A linear stage needs a lid that keeps dropped screws off its drive while a carriage runs beneath. Heights count from the lid's seat, widths from the stage's centre line.
- It rests on two end plates, each 15 mm thick, with outer faces 1,000 mm apart. Each has two M4 threads in the middle of its top, 45 mm either side of centre.
- The carriage passes 10 mm below the seat within 60 mm of centre, and 3 mm below it further out.
- Carriage wings run along both sides, 87 mm from centre. A flat fixture plate bridges them 8 mm above the seat.
- The lid must come off lengthwise to the right with that plate in place. The right end plate may be notched up to 8 mm deep; the left one stays whole.
- It carries only its own weight, in a dry hall.
- 300 a year.

The lid spans almost a metre with 3 mm to spare at its sides, so sag decides the section. A flat 4 mm aluminium plate would sag 3.5 mm and rub. Four ribs, 5 wide and 7 deep, raise the second moment from about 900 to 5,000 mm⁴ and cut the sag to 0.8 mm. They stand within 39 mm of centre, over the deeper room, and keep 3 mm from the carriage before sag.

A constant section with ribs suits an extrusion in 6063, sawn, milled at the ends and anodised. The ribs stop 15.5 mm short of the left end to clear the whole end plate. On the right they run right through, so the lid slides out over a notched plate. At 170 mm wide it clears each wing by 2 mm. Countersunk M4 holes keep the heads out of the fixture plate's way. The top has fine lengthwise flutes, 0.2 mm deep.

CAD program (build123d, mm):

```python
"""Cover."""

from build123d import *

CLEARANCE = {3: 3.4, 4: 4.5, 5: 5.5, 6: 6.6}
COUNTERSINK = {3: 6.72, 4: 8.96}  # ISO 10642
DIE_RADIUS = 0.5
LENGTH, WIDTH, CORNER = 1000, 170, 4
END_THICK = 15
COVER_THICK = 4
COVER_RIBS, RIB_WIDTH, RIB_DEPTH, RIB_SETBACK = [-36, -12, 12, 36], 5, 7, END_THICK + 0.5
LINE_COUNT, LINE_PITCH, LINE_WIDTH, LINE_DEPTH = 33, 5, 2.4, 0.2  # shallow flutes along the top
COVER_SCREW_Y = 45
COVER_SCREWS = [(x * (LENGTH - END_THICK) / 2, y * COVER_SCREW_Y) for x in (-1, 1) for y in (-1, 1)]
DOWN = (Align.CENTER, Align.CENTER, Align.MAX)


def hole(d, depth, lead_in=0):
    Cylinder(d / 2, depth, align=DOWN, mode=Mode.SUBTRACT)
    if lead_in:
        Cone(d / 2, d / 2 + lead_in, lead_in, align=DOWN, mode=Mode.SUBTRACT)


def countersunk(size, depth, sink=0):
    hole(CLEARANCE[size], depth, (COUNTERSINK[size] - CLEARANCE[size]) / 2 + sink)


def mill_away(xs, ys, zs):
    """Takes out all that lies between these pairs of coordinates."""
    with Locations(tuple(sum(pair) / 2 for pair in (xs, ys, zs))):
        Box(*(abs(b - a) for a, b in (xs, ys, zs)), mode=Mode.SUBTRACT)


def cover_section():
    """The cover as extruded, with its underside on v = 0."""
    with BuildSketch() as section:
        Rectangle(WIDTH, COVER_THICK, align=(Align.CENTER, Align.MIN))
        with Locations([(y, 0) for y in COVER_RIBS]):
            Rectangle(RIB_WIDTH, RIB_DEPTH, align=(Align.CENTER, Align.MAX))
        fillet(section.vertices().filter_by_position(Axis.X, 1 - WIDTH / 2, WIDTH / 2 - 1), DIE_RADIUS)
        with Locations((0, COVER_THICK)):
            with GridLocations(LINE_PITCH, 0, LINE_COUNT, 1):
                Polygon((-LINE_WIDTH / 2, 0), (0, -LINE_DEPTH), (LINE_WIDTH / 2, 0), (0, LINE_DEPTH), align=None, mode=Mode.SUBTRACT)
    return section.sketch


with BuildPart() as cover:
    extrude(Plane.YZ * cover_section(), LENGTH / 2, both=True)
    mill_away((-LENGTH / 2, RIB_SETBACK - LENGTH / 2), (-WIDTH / 2, WIDTH / 2), (-RIB_DEPTH, 0))
    sides = cover.edges().filter_by(Axis.Z).group_by(Axis.Y)
    fillet(sides[0] + sides[-1], CORNER)
    with Locations([(x, y, COVER_THICK) for x, y in COVER_SCREWS]):
        countersunk(4, COVER_THICK)

result = cover.part
```
